A tabletop robot of about 3 kg stands on two hollow plastic feet, open below. Each needs something underneath that grips the table and spares its finish while the arm swings.

Measured from a datum on the foot's centre line: the foot is 45 mm wide and runs from 61 mm in front to 58 mm behind. Its wall is 2.2 mm thick. A tongue 40 mm wide goes on forward and ends in a pad 45.5 mm wide, whose front edge is 74.8 mm from the datum. All these faces lie in one plane, 1 mm above the table. The tongue passes through a gap 44.9 mm wide in a board's rim. Screw wells of 9 mm open at 38 mm in front and 36 mm behind, and must stay reachable. The robot tips over the front edge, so support should reach far forward. We need 20,000 a year.

Grip and a 1 mm gap point to rubber sheet, cut on a steel-rule die and stuck on with adhesive film. Nothing here needs a moulded shape.

The outline is a plain rectangle of 43 x 131.5 mm with 5 mm corners. It stays 1 mm inside the foot's sides, so no edge shows there, and clears the gap in the board's rim by about 1 mm a side. Beside the 40 mm tongue it stands out by 1.5 mm a side over about 8 mm, mostly under the board. It runs from 74 mm in front of the datum, almost to the end of the tongue's pad, to 57.5 mm behind. That puts the tipping edge within 1 mm of the farthest point that the foot allows. One piece bridges foot and tongue, so there is no joint to peel where the load is highest.

Two 9 mm holes match the screw wells, and the foot can be taken off with the sole in place.

The model, in OpenSCAD:

```openscad
// Sole.

$fn = 96;

HOOK_Y = 219;
BODY_Y = 291;
FOOT_W = 45;
FOOT_REAR = 58;
FOOT_R = 5;
SOLE_T = 1;
FOOT_POSTS_Y = [-38, 36];
FOOT_WELL_D = 9;
SOLE_Y = [HOOK_Y - BODY_Y - 2, FOOT_REAR - 0.5];
eps = 0.01;

module panel(x0, x1, y0, y1, r) {
    translate([x0 + r, y0 + r])
        offset(r)
            square([x1 - x0 - 2 * r, y1 - y0 - 2 * r]);
}

difference() {
    linear_extrude(SOLE_T)
        panel(-FOOT_W / 2 + 1, FOOT_W / 2 - 1, SOLE_Y[0], SOLE_Y[1], FOOT_R);

    for (y = FOOT_POSTS_Y)
        translate([0, y, -eps])
            cylinder(d = FOOT_WELL_D, h = SOLE_T + 2 * eps);
}
```
